This part hangs a 92 mm fan on the inside of a server's rear wall, without tools. Datum: the fan's axis, seen from inside; z = 0 is the fan's flat outlet face.

Fan: 92 mm square, 300 g at most, with a 4 mm flange, an outlet about 89 mm across the flats, and holes on an 82.5 mm square for 4.8 mm countersunk thread-forming screws (6.8 mm heads).

Wall: steel, 0.8 to 1.2 mm, perforated within ±45 mm. Four slots, 10.6 wide and 8.4 high, have their left ends at x = -57.3 and 52.7, centred at y = 29.75 and -25.25. Small extra openings may be punched.

It must hold a 20 g sideways knock and a 100 N pull inward, let go under 10 N from outside, not rattle, and refuse to go in upside down. Room: x -70 to 75, y -54 to 56. Air to 70 °C, V-0; 60,000 a year.

Spring tongues and hooks in one piece call for a tough plastic, so I mould a tray in PC-ABS, V-0, with a 2 mm floor and a stiffening rim. The fan sits on a raised land; a ledge and four gussets locate its flange.

Four hooks enter the slots and slide 5.3 mm to the left. Their 1.25 mm gap takes the thickest sheet, and ramps lead them in. A window over each lets the mould form it without slides.

Three tongues with 0.75 mm pips press on the wall, with 1.2 N on thin sheet and 2.7 N on thick, against rattle. They will relax with time.

The fourth tongue is the latch. Its barb drops into an extra hole. A knock gives 59 N, or 36 MPa on the barb in 0.8 mm sheet, and a heel backs the tongue after 0.6 mm. A button, 1.15 mm proud outside, frees it with about 2 N. A 3 mm peg with its own slot blocks upside-down fitting.

The model, in FreeCAD:

```python
"""Bracket."""

import math

import FreeCAD as App
import Part
from FreeCAD import Vector

DRAFT = 0.7
SIDE = 92
CORNER_R = 4
HOLE_PITCH = 82.5
MOUTH = 89.2
SKIRT_R = 49.3
MARK_DEPTH = 0.15
LEFT, RIGHT, BOTTOM, TOP, TRAY_R = -60.5, 67.5, -SIDE / 2, 50.5, 5.5
FLOOR_Z, FLOOR_T, RIM_Z, RIM_T, RIM_DRAFT, THIN_T, PAD_D, FAN_ROOM = -0.4, 2, 3.4, 1.8, 3, 1.3, 15, SIDE + 0.6
MIDDLE, BACK_Z = (BOTTOM + TOP) / 2, FLOOR_Z - FLOOR_T
SILL = FAN_ROOM / 2 + RIM_T  # the lower rim steps round the fan's flange
LEDGE_RIBS, LEDGE_PITCH, LEDGE_Z = 5, 12.2, 5
GUSSETS = [(LEFT, 18.5, 10, 4), (RIGHT, 20, 8.5, 6)]  # rim, distance from the middle, height, length of the level top
HOOK_XS, HOOK_PITCH, HOOK_L, HOOK_W, HOOK_CORE_R, WINDOW_L, WINDOW_W = (-57.3, 52.7), 55, 10.2, 8, 2.4, 7, 10
TONGUE_XS, TONGUE_ROOT, TONGUE_TIP, TONGUE_W, SLIT_W = (-53.9, 50.6), 4, 13.6, 2.7, 1.3
MARKS = [(57.5, 41.5, 9.5), (60, 27.5, 5.5), (61, -24, 5.5), (-52.5, 43.5, 7), *[(x, MIDDLE, 5.5) for x in TONGUE_XS]]  # x, y, diameter
SCREW_D = 4.8
SCREW_HEAD_D = 6.8
SCREW_SINK = 0.2
HOOK_GAP, HOOK_T, HOOK_WALL, HOOK_LAND, HOOK_LEAD_IN = 1.25, 2, 1.4, 2.5, 1.1
HOOK_Z = BACK_Z - HOOK_GAP
TONGUE_T, TONGUE_THIN_L, PIP_H = 1.2, 8, 0.75
LATCH_T, LATCH_TIP, HEEL_L, HEEL_GAP, BARB_L, BARB_H, BUTTON_L, BUTTON_H = 1, 17.8, 3, 0.6, 2.5, 1.2, 2.5, 2.4
KEY_AT, KEY_D, KEY_H = (58.6, -2), 3, 3
CORNERS = [(x * HOLE_PITCH / 2, y * HOLE_PITCH / 2) for x in (-1, 1) for y in (-1, 1)]
HOOKS = [(x, MIDDLE + side * HOOK_PITCH / 2) for x in HOOK_XS for side in (1, -1)]
*TONGUES, LATCH = [(x, side) for x in TONGUE_XS for side in (-1, 1)]  # the upper right tongue is the latch


def lean(height, draft):
    """How far a drafted wall leans over a height."""
    return abs(height) * math.tan(math.radians(draft))


def closed_wire(start, *steps):
    """A wire through points. (x, y) ends a line, (x, y, "arc") ends an arc that is tangent to the step before it."""
    point, way, edges = Vector(*start), None, []
    for x, y, *arc in steps:
        end = Vector(x, y, 0)
        chord = end - point
        length = chord.Length
        chord.normalize()
        if arc:
            bisector = way + chord
            middle = point + bisector * (length / bisector.dot(bisector))
            edges.append(Part.Arc(point, middle, end).toShape())
            way = chord * (2 * way.dot(chord)) - way
        else:
            edges.append(Part.LineSegment(point, end).toShape())
            way = chord
        point = end
    return Part.Wire(edges)


def drafted(outline, z, height, draft, inset=0):
    """The solid that rises from an outline at z, and narrows with the draft."""
    start = outline(inset).translated(Vector(0, 0, z))
    end = outline(inset + lean(height, draft)).translated(Vector(0, 0, z + height))
    return Part.makeLoft([start, end], True, True)


def drafted_box(x, y, z, length, width, height, draft):
    """A box centred on x, y that rises from z, and narrows with the draft."""
    a, b, d = length / 2, width / 2, lean(height, draft)
    box = Part.makeWedge(-a, 0, -b, d - b, d - a, a, abs(height), b, b - d, a - d)
    box.Placement = App.Placement(Vector(x, y, z), App.Rotation(Vector(1, 0, 0), 90 if height > 0 else -90))
    return box


def drafted_disc(r, z, height, draft):
    """A disc on the z axis that rises from z, and narrows with the draft."""
    return Part.makeCone(r, r - lean(height, draft), abs(height), Vector(0, 0, z), Vector(0, 0, height))


def slab(points):
    """A side view, given as x and z, extruded both ways along y."""
    corners = [Vector(x, -SIDE, z) for x, z in points]
    return Part.Face(Part.makePolygon([*corners, corners[0]])).extrude(Vector(0, 2 * SIDE, 0))


def at_tongue(shape, x, side):
    """Moves a shape from the origin to a tongue."""
    return shape.rotated(Vector(0, 0, 0), Vector(0, 0, 1), 90 - 90 * side).translated(Vector(x, MIDDLE, 0))


def tray_outline(inset):
    left, right, bottom, top = LEFT + inset, RIGHT - inset, BOTTOM + inset, TOP - inset
    r, sill = TRAY_R - inset, inset - SILL
    # the sill's round corners run into the lower edge through fillets
    centre = SIDE / 2 - CORNER_R
    reach = SILL - centre + 1
    foot = centre + math.sqrt(reach**2 - (CORNER_R + 1) ** 2)
    share = (SILL - centre - inset) / reach
    x, y = centre + share * (foot - centre), -centre - share * (CORNER_R + 1)
    return closed_wire(
        (-centre, sill),
        (centre, sill),
        (x, y, "arc"),
        (foot, bottom, "arc"),
        (right - r, bottom),
        (right, bottom + r, "arc"),
        (right, top - r),
        (right - r, top, "arc"),
        (left + r, top),
        (left, top - r, "arc"),
        (left, bottom + r),
        (left + r, bottom, "arc"),
        (-foot, bottom),
        (-x, y, "arc"),
        (-centre, sill, "arc"),
    )


def hook_outline(inset):
    half, r = (HOOK_L - HOOK_W) / 2, HOOK_W / 2 - inset
    return closed_wire((-half, -r), (half, -r), (half, r, "arc"), (-half, r), (-half, -r, "arc"))


def hook_window(rounded):
    """A window over a hook. Its floor is the hook's face: a land, and a ramp that leads the nose in behind the chassis wall."""
    low = HOOK_Z - HOOK_LEAD_IN
    spread = lean(RIM_Z - low, RIM_DRAFT)

    def outline(inset):
        left, half = inset - WINDOW_L - spread, WINDOW_W / 2 + spread - inset
        r = half - 0.5
        return closed_wire(
            (WINDOW_L, half),
            (left + r, half),
            (left, half - r, "arc"),
            (left, r - half),
            (left + r, -half, "arc"),
            (WINDOW_L, -half),
            (WINDOW_L, half),
        )

    if rounded:
        window = drafted(outline, RIM_Z, low - RIM_Z, RIM_DRAFT)
    else:
        length, width = 2 * WINDOW_L + 2 * spread, WINDOW_W + 2 * spread
        window = drafted_box(0, 0, RIM_Z, length, width, low - RIM_Z, RIM_DRAFT)
    side_view = [
        (spread, RIM_Z),
        (lean(HOOK_Z - low, RIM_DRAFT), HOOK_Z),
        (-HOOK_LAND, HOOK_Z),
        (-HOOK_L / 2 - 0.1, low),
        (-2 * WINDOW_L, low),
        (-2 * WINDOW_L, RIM_Z),
    ]
    return window.common(slab(side_view))


def cut_above(body, origin, normal):
    """Takes off what stands above a sloping plane."""
    block = Part.makeBox(2 * SIDE, 2 * SIDE, SIDE, Vector(-SIDE, -SIDE, 0))
    block.Placement = App.Placement(origin, App.Rotation(Vector(0, 0, 1), normal))
    return body.cut(block)


def ledge():
    """A wall over the fan's flange, tied to the top rim by sloping ribs."""
    near, far = FAN_ROOM / 2, TOP - 0.3
    height = LEDGE_Z - FLOOR_Z

    def gap_outline(inset):
        spread = lean(height, DRAFT) - inset
        half, foot = (LEDGE_PITCH - THIN_T) / 2 + spread, near + THIN_T - spread
        r = spread + 0.005  # the ribs' roots are all but sharp at the floor
        return closed_wire(
            (-half, TOP),
            (-half, foot + r),
            (r - half, foot, "arc"),
            (half - r, foot),
            (half, foot + r, "arc"),
            (half, TOP),
            (-half, TOP),
        )

    length = (LEDGE_RIBS - 1) * LEDGE_PITCH + THIN_T
    wall = drafted_box(0, (near + far) / 2, FLOOR_Z, length, far - near, height, DRAFT)
    gap = drafted(gap_outline, LEDGE_Z, -height, DRAFT)
    for i in range(LEDGE_RIBS - 1):
        wall = wall.cut(gap.translated(Vector((i - (LEDGE_RIBS - 2) / 2) * LEDGE_PITCH, 0, 0)))
    return cut_above(wall, Vector(0, far - 0.2, RIM_Z), Vector(0, LEDGE_Z - RIM_Z, far - 0.2 - near - THIN_T))


def gusset(rim, y, height, level):
    """It rises from the rim to the fan's flange, which it locates."""
    way = 1 if rim > 0 else -1
    near, far = way * FAN_ROOM / 2, rim - way * (RIM_T - 0.3)
    rib = drafted_box((near + far) / 2, y, FLOOR_Z, abs(far - near), THIN_T, height - FLOOR_Z, DRAFT)
    return cut_above(rib, Vector(far, 0, RIM_Z), Vector(way * (height - RIM_Z), 0, abs(far - near) - level))


def tongue_slit(inset):
    """The U-shaped slit that frees a spring tongue along +y."""
    r, start = (TONGUE_W + SLIT_W) / 2, TONGUE_ROOT + SLIT_W / 2
    half = SLIT_W / 2 - inset
    inner, outer = r - half, r + half
    return closed_wire(
        (outer, start),
        (outer, TONGUE_TIP),
        (-outer, TONGUE_TIP, "arc"),
        (-outer, start),
        (-inner, start, "arc"),
        (-inner, TONGUE_TIP),
        (inner, TONGUE_TIP, "arc"),
        (inner, start),
        (outer, start, "arc"),
    )


def latch_outline(inset):
    r, start, end = (TONGUE_W + SLIT_W) / 2, TONGUE_ROOT + SLIT_W / 2, LATCH_TIP + SLIT_W / 2
    half, radius = SLIT_W / 2 - inset, 0.8
    inner, outer = r - half, r + half
    x, y = r - radius, end - radius
    return closed_wire(
        (outer, start),
        (outer, y),
        (x, end + half, "arc"),
        (-x, end + half),
        (-outer, y, "arc"),
        (-outer, start),
        (-inner, start, "arc"),
        (-inner, y),
        (-x, end - half, "arc"),
        (x, end - half),
        (inner, y, "arc"),
        (inner, start),
        (outer, start, "arc"),
    )


def latch_slit():
    """The latch runs on under the gusset. A heel narrows the slit behind its barb, and takes a sideways knock"""
    spread = lean(FLOOR_T, 1)
    heel = drafted_box(
        -TONGUE_W / 2 - HEEL_GAP - SLIT_W / 2,
        LATCH_TIP,
        BACK_Z,
        SLIT_W + 2 * spread,
        2 * HEEL_L + 2 * spread,
        FLOOR_T,
        1,
    )
    return drafted(latch_outline, FLOOR_Z, -FLOOR_T, 1).cut(heel)


def back_recesses():
    """Reliefs that thin the tongues from behind, and countersinks in which the screws lie under the face"""
    bore, mouth = SCREW_D / 2 + 0.15, SCREW_HEAD_D / 2 + 0.2 + SCREW_SINK
    sink = mouth - bore
    countersink = Part.makeCone(mouth, bore, sink, Vector(0, 0, BACK_Z)).fuse(
        Part.makeCylinder(bore, -BACK_Z - sink, Vector(0, 0, BACK_Z + sink))
    )
    recesses = []
    for places, thickness in ((TONGUES, TONGUE_T), ([LATCH], LATCH_T)):
        relief = drafted_box(
            0,
            TONGUE_ROOT + 0.3 + TONGUE_THIN_L / 2,
            BACK_Z,
            TONGUE_W + SLIT_W,
            TONGUE_THIN_L,
            FLOOR_T - thickness,
            20,
        )
        recesses += [at_tongue(relief, *place) for place in places]
    return recesses + [countersink.translated(Vector(x, y, 0)) for x, y in CORNERS]


def latch_block(start, end, height):
    """A block with round corners on the back of the latch."""

    def outline(inset):
        x, low, high, r = TONGUE_W / 2 - inset, start + inset, end - inset, 0.3 - inset
        return closed_wire(
            (r - x, low),
            (x - r, low),
            (x, low + r, "arc"),
            (x, high - r),
            (x - r, high, "arc"),
            (r - x, high),
            (-x, high - r, "arc"),
            (-x, low + r),
            (r - x, low, "arc"),
        )

    return drafted(outline, BACK_Z, -height, DRAFT)


gussets = [gusset(rim, MIDDLE + side * spread, *shape) for rim, spread, *shape in GUSSETS for side in (1, -1)]

bracket = drafted(tray_outline, RIM_Z, BACK_Z - RIM_Z, RIM_DRAFT)

pocket = drafted(tray_outline, RIM_Z, FLOOR_Z - RIM_Z, 1, inset=RIM_T)
step_spread = lean(RIM_Z - FLOOR_Z, 1)
for x, y in HOOKS[:2]:  # the rim steps round the left windows
    pocket = pocket.cut(
        drafted_box(
            x + HOOK_WALL - WINDOW_L / 2,
            y,
            FLOOR_Z,
            WINDOW_L + 2 * step_spread,
            WINDOW_W + 2 * HOOK_WALL + 2 * step_spread,
            RIM_Z - FLOOR_Z,
            1,
        )
    )
bracket = bracket.cut(pocket).removeSplitter()
floor = [face for face in bracket.Faces if abs(face.CenterOfMass.z - FLOOR_Z) < 0.01][0]
bracket = bracket.makeFillet(0.5, floor.Edges)

for x, y, d in MARKS:  # seats of the ejectors and date wheels
    bracket = bracket.cut(Part.makeCylinder(d / 2, MARK_DEPTH, Vector(x, y, FLOOR_Z - MARK_DEPTH)))

# 92 mm fan seat
pad = drafted_disc(PAD_D / 2, FLOOR_Z, -FLOOR_Z, RIM_DRAFT).translated(Vector(*CORNERS[0]))
pads = [pad.rotated(Vector(0, 0, 0), Vector(0, 0, 1), 90 * i) for i in range(4)]
seat = (
    drafted_box(0, 0, FLOOR_Z, SIDE, FAN_ROOM + RIM_T, -FLOOR_Z, RIM_DRAFT)
    .multiFuse(pads)
    .removeSplitter()
    .common(drafted(tray_outline, FLOOR_Z, -FLOOR_Z, RIM_DRAFT, inset=0.5))
)
bracket = bracket.fuse(seat)
for rib in (ledge(), *gussets):
    bracket = bracket.fuse(rib)

# hooks: each is undercut by its window
hook = drafted(hook_outline, BACK_Z, -HOOK_GAP - HOOK_T, 1)
for x, y in HOOKS:
    bracket = bracket.fuse(hook.translated(Vector(x, y, 0)))
bracket = bracket.removeSplitter()
for x, y in HOOKS:
    bracket = bracket.cut(hook_window(x > 0).translated(Vector(x, y, 0)))

# the hooks' stems are cored out
core_x = HOOK_WALL + 0.1
core = (
    drafted_disc(HOOK_CORE_R, RIM_Z, HOOK_Z - RIM_Z, 1)
    .translated(Vector(core_x, 0, 0))
    .common(
        slab([(core_x, RIM_Z), (core_x + lean(HOOK_Z - RIM_Z, 1), HOOK_Z), (HOOK_L, HOOK_Z), (HOOK_L, RIM_Z)])
    )
)
for x, y in HOOKS:
    bracket = bracket.cut(core.translated(Vector(x, y, 0)))

# air outlet
outlet = drafted_disc(SKIRT_R, 0, BACK_Z, 1).common(drafted_box(0, 0, 0, MOUTH, MOUTH - 1, BACK_Z, 1))
bracket = bracket.cut(outlet)

slit = drafted(tongue_slit, FLOOR_Z, -FLOOR_T, 1)
for place in TONGUES:
    bracket = bracket.cut(at_tongue(slit, *place))
bracket = bracket.cut(at_tongue(latch_slit(), *LATCH))
for recess in back_recesses():
    bracket = bracket.cut(recess)

# the pips bend their tongues, which keep the hooks tight on the chassis wall
pip = drafted_disc(TONGUE_W / 2 - 0.1, BACK_Z, -PIP_H, 40).translated(Vector(0, TONGUE_TIP, 0))
for place in TONGUES:
    bracket = bracket.fuse(at_tongue(pip, *place))

# square-faced barb, and the button that lifts it out
button_y = LATCH_TIP - BARB_L - BUTTON_L
button = latch_block(button_y, button_y + BUTTON_L, BUTTON_H)
barb = latch_block(button_y + BUTTON_L / 2, LATCH_TIP, BARB_H)
bracket = bracket.fuse(at_tongue(button.fuse(barb).removeSplitter(), *LATCH))

# key: upside down it finds no slot, and keeps the hooks from catching
key = drafted_disc(KEY_D / 2, BACK_Z, -KEY_H, RIM_DRAFT).translated(Vector(*KEY_AT))
bracket = bracket.fuse(key)

result = bracket.removeSplitter()
Part.show(result)
```
